Your part has to close the rod end of a hydraulic cylinder and connect its oil to everything else. Take the barrel's axis and your part's barrel-side face as datums.

The barrel is 101.6 mm outside and enters with a spigot 96 mm across, 20 long. Opposite, the rod gland enters with a spigot 84 mm across, 24 long; its 126 mm flange has six M10 screws on a 106 mm circle. Two accumulators, 152 mm across, stand beside the barrel on M22 x 1.5 studs 14 mm long, with 30 mm sealing washers. A filling valve and a bursting disc have M16 x 1.5 studs with 24 mm washers. A gauge, a pressure switch and two bleed plugs have M12 x 1.5 threads. Oil reaches 250 bar and gets in round the barrel's spigot and under its shoulder, out to 101.6 mm, so the joint to the barrel carries up to 171 kN. 300 a year.

Drilling the passages into one block avoids pipes and their joints. S355 plate can be welded to the barrel. The outline is flame-cut, then faced and bored.

The thickness is a sum along the axis. The barrel's seat takes 20.5 mm and the gland's nose the last 24. A 14.5 mm gallery, centred at 36 mm, fits between them in a 70 mm plate. It is drilled from both ends into the 84 mm bore, and its two mouths take the valve and the disc, on spot faces milled under the flame-cut edge.

The accumulators' ports lie 150 mm from the axis, which leaves 150 - 76 - 50.8 = 23 mm between vessel and barrel. So the block is 364 mm long. It is 128 mm wide round the bore, with 22 mm of steel beside it, and 72 mm at the arms, which hold just the gallery and its ports. The gauge, switch and bleed ports enter from the sides.

The model, in build123d:

```python
"""Cylinder head."""

import math
from dataclasses import dataclass
from functools import cache
from build123d import *

STOCK = 3  # default allowance over a milled face
LEAD_IN = 1
THREAD_PITCH = {3: 0.5, 4: 0.7, 5: 0.8, 6: 1, 8: 1.25, 10: 1.5, 12: 1.75, 16: 2, 20: 2.5, 24: 3}
OIL_PLUG = (16, 1.5, 12)
NOTCH = 2
BARREL_SPIGOT = (96, 20)
HEAD_BORE = 84
HEAD = (70, 64, 36, 182)  # thickness, half width at the middle and at the arms, reach
GLAND = (24, 126, 18, 106)  # nose, flange, its thickness, screw circle
ACCUMULATOR = (152, 236, 150)  # diameter, length, distance from the barrel's axis
PORT, GAUGE_AT, GAUGE_THREAD = (22, 1.5, 14), 122, (12, 1.5)
VALVE_SEAL = (16.7, 24, 1.5)
UP, DOWN = (0, 0, 1), (0, 0, -1)


def polar(radius, angle, centre=(0, 0)):
    return centre[0] + radius * math.cos(math.radians(angle)), centre[1] + radius * math.sin(math.radians(angle))


def ring_of(count, circle, first=None):
    """Points on a circle; the first lies half a pitch from +x unless its angle is given."""
    return [polar(circle / 2, (180 / count if first is None else first) + 360 * k / count) for k in range(count)]


def facing(at, way):
    """A place at a point, with its z along way."""
    return Location(Plane(at, z_dir=way))


def spot(place, x=0.0, y=0.0, z=0.0):
    return tuple((place * Pos(x, y, z)).position)


def way_of(place, x=0.0, y=0.0, z=1.0):
    return tuple(Vector(spot(place, x, y, z)) - Vector(spot(place)))


def outline(points, plane=Plane.XY):
    """A face from its corners (x, y); a third number rounds that corner."""
    corners, ends, edges = [Vector(p[0], p[1]) for p in points], [], []
    for k, (p, here) in enumerate(zip(points, corners)):
        if len(p) < 3:
            ends.append((here, None, here))
            continue
        a, b = (corners[k - 1] - here).normalized(), (corners[(k + 1) % len(points)] - here).normalized()
        half = math.acos(a.dot(b)) / 2
        run = p[2] / math.tan(half)
        ends.append((here + a * run, here + (a + b).normalized() * (p[2] / math.sin(half) - p[2]), here + b * run))
    for (start, middle, end), after in zip(ends, ends[1:] + ends[:1]):
        if middle is not None:
            edges.append(Edge.make_three_point_arc(start, middle, end))
        if (after[0] - end).length > 1e-6:
            edges.append(Edge.make_line(end, after[0]))
    return plane * Face(Wire(edges))


def turned(profile, at):
    """A solid: a half section (r, z) revolved about the z axis of a place."""
    return at * Solid.revolve(outline(profile, Plane.XZ), 360, Axis.Z)


@dataclass(frozen=True)
class Seat:
    """A milled round face: d across and depth under the point at, cleared from over above it; its middle, hole across, is left alone. cored: only its wall has stock. close: it locates, with no lead-in."""

    at: tuple
    up: tuple
    d: float
    depth: float = 0
    over: float = STOCK + 1
    hole: float = 0
    lead_in: bool = False
    bored: bool = False
    cored: bool = False
    close: bool = False


@dataclass(frozen=True)
class Drilled:
    """A hole from the point at, along a way. With tap it is threaded thread deep; with ream it is a fit."""

    at: tuple
    along: tuple
    d: float
    depth: float
    tap: float = 0
    thread: float = 0
    pitch: float = 0
    ream: bool = False


def tapped(at, along, size, engaged, pitch=0):
    lead = pitch or THREAD_PITCH[size]
    thread = math.ceil(engaged + 2 * lead)
    return Drilled(at, along, round(size - lead + 0.01, 1), math.ceil(thread + 2 * lead), size, thread, pitch)


def machine(seats=None, holes=(), flats=(), notches=()):
    """Feature: cuts named seats, holes, flats and notches. Threads are plain, at the major diameter."""
    for n in notches:
        across = Plane(n.at, x_dir=n.up, z_dir=n.along)
        extrude(outline([(-NOTCH, 0), (1, -NOTCH - 1), (1, NOTCH + 1)], across), n.length / 2, both=True, mode=Mode.SUBTRACT)
    for f in flats:
        half, corner = f.width / 2, [f.corner] if f.corner else []
        plan = [(0, -half, *corner), (10, -half), (10, half), (0, half, *corner)]
        extrude(outline(plan, Plane(f.at, x_dir=f.out, z_dir=f.up).offset(-f.depth)), 120, f.up, mode=Mode.SUBTRACT)
    recesses, drills = [], []
    for s in (seats or {}).values():
        r, edge = s.d / 2, LEAD_IN * s.lead_in
        wall = [(r, -edge), (r + edge, 0)] if edge else []
        recesses.append(turned([(s.hole / 2, -s.depth), (r, -s.depth), *wall, (r + edge, s.over), (s.hole / 2, s.over)], facing(s.at, s.up)))
    for h in holes:
        r, mouth = h.d / 2, [(h.tap / 2, -1), (h.tap / 2, h.thread), (h.d / 2, h.thread)] if h.tap else [(h.d / 2, -1)]
        drills.append(turned([(0, -1), *mouth, (r, h.depth), (0, h.depth + 0.6 * r)], facing(h.at, h.along)))
    for tools in (recesses, drills):
        if tools:
            add(tools, mode=Mode.SUBTRACT)


GALLERY_AT, VALVE_FACE = 36, HEAD[3] - 2  # the valves' spot faces lie under the flame-cut edge
HEAD_PLAN = [(x * sx, y * sy, r) for sx, sy, run in ((1, 1, 1), (-1, 1, -1), (-1, -1, 1), (1, -1, -1)) for x, y, r in ((HEAD[1], 40, 20), (HEAD[2], 76, 20), (HEAD[2], HEAD[3], 14))[::run]]
GLAND_SCREWS = ring_of(6, GLAND[3], 0)
VALVE_PORTS = [facing((0, side * VALVE_FACE, GALLERY_AT), (0, side, 0)) for side in (1, -1)]  # the filling valve's and the bursting disc's
GAUGE_PORTS = [facing((side * HEAD[2], GAUGE_AT, GALLERY_AT), (side, 0, 0)) for side in (-1, 1)]  # the gauge's and the pressure switch's
BLEED_PORTS = [facing((-HEAD[1], 0, GALLERY_AT), (-1, 0, 0)), facing((-HEAD[2], -GAUGE_AT, GALLERY_AT), (-1, 0, 0))]  # to bleed the cylinder and to drain the gallery
HEAD_SEATS = {"barrel's seat": Seat((0, 0, 0), DOWN, BARREL_SPIGOT[0], BARREL_SPIGOT[1] + 0.5, 0, lead_in=True, bored=True),
              "gland's bore": Seat((0, 0, HEAD[0]), UP, HEAD_BORE, HEAD[0] - BARREL_SPIGOT[1] + 1, 0, lead_in=True, bored=True),
              **{f"valve's face {k}": Seat(spot(p), way_of(p), VALVE_SEAL[1] + 8, over=HEAD[3] - VALVE_FACE + 1) for k, p in enumerate(VALVE_PORTS, 1)}}
HEAD_HOLES = [*(Drilled(spot(p), way_of(p, z=-1), OIL_PLUG[0] - OIL_PLUG[1], VALVE_FACE - HEAD_BORE / 2 + 4, OIL_PLUG[0], 16, OIL_PLUG[1]) for p in VALVE_PORTS),
              *(Drilled((0, side * ACCUMULATOR[2], 0), UP, PORT[0] - PORT[1], GALLERY_AT, PORT[0], PORT[2] + 4, PORT[1]) for side in (-1, 1)),
              *(Drilled(spot(p), way_of(p, z=-1), GAUGE_THREAD[0] - GAUGE_THREAD[1], HEAD[2] - 4, GAUGE_THREAD[0], 16, GAUGE_THREAD[1]) for p in GAUGE_PORTS + BLEED_PORTS),
              *(tapped((x, y, HEAD[0]), DOWN, 10, 17) for x, y in GLAND_SCREWS)]


@cache
def make_cylinder_head():
    """The manifold at the rod's end: a gallery joins the cylinder to both accumulators, the gauge, the pressure switch, the filling valve and the bursting disc."""
    with BuildPart() as head:
        extrude(outline(HEAD_PLAN), HEAD[0], UP)
        chamfer(head.edges().group_by(Axis.Z)[0] + head.edges().group_by(Axis.Z)[-1], LEAD_IN)
        machine(HEAD_SEATS, HEAD_HOLES)
    return head.part


result = make_cylinder_head()
```
